In each pole of a 600 V switch two of these moving contacts, one either side, bridge a hinge post and a fixed contact and share 200 A at no more than 3.5 A/mm². They turn 60° on a 20 mm square shaft with 3 mm corners, its flats level when closed. From the shaft's axis, the post is a 3 mm plate with a 38 mm round head and a 27.5 mm bore; the fixed contact is 3 mm thick, reaches from 44 to 70 mm, and its top edge, tapered to 0.5 mm to lead the blades on, is 10 mm above the axis. An M5 bolt with a spacer, 13 mm across and 2.5 mm long, and a 70 N spring draws the pair together between post and contact. Open, at least 20 mm of air must separate blade and contact. The need is 9,000 a year, for indoor use with greased joints.

Each blade carries 100 A. I blank it from 3 mm ETP copper, 20 mm wide, and silver it for the sliding joints. At the 5.5 mm bolt hole the section is 14.5 x 3 = 43.5 mm², or 2.3 A/mm². A flat outline at 9,000 a year pays for a compound die.

The boss is 38 mm, like the post's head. The corners of the 20.3 mm square hole reach 13.1 mm from the axis, inside the post's bore, so the whole ring of the post bears on copper.

The blade's round end reaches 67 mm and covers 23 mm of the fixed contact. Turned 60°, its edge stands 44 x sin 60° - 10 x cos 60° - 10 = 23 mm from the contact's nearest corner.

The bolt hole is at 28 mm, where the spacer clears both post and contact. There the spring's 70 N splits nearly evenly: 70 x 28 / 57 = 34 N at the contact and the rest at the post.

CAD program (CadQuery, mm):

```python
"""Blade."""

import cadquery as cq

COPPER = 3
PLAY = 0.3
M5_HOLE = 5.5
BAR = 20
BAR_R = 3
BLADE_LENGTH, BLADE_WIDTH, BOSS, BLADE_BOLT = 57, 20, 38, 28

arm = (
    cq.Workplane("XY")
    .center(BLADE_LENGTH / 2, 0)
    .slot2D(BLADE_LENGTH + BLADE_WIDTH, BLADE_WIDTH)
    .extrude(COPPER)
)

bolt_hole = (
    cq.Workplane("XY")
    .center(BLADE_BOLT, 0)
    .circle(M5_HOLE / 2)
    .extrude(COPPER)
)

bar_hole = (
    cq.Workplane("XY")
    .rect(BAR + PLAY, BAR + PLAY)
    .extrude(COPPER)
    .edges("|Z")
    .fillet(BAR_R)
)

blade = (
    cq.Workplane("XY")
    .circle(BOSS / 2)
    .extrude(COPPER)
    .union(arm)
    .cut(bolt_hole)
    .cut(bar_hole)
)

result = blade
```
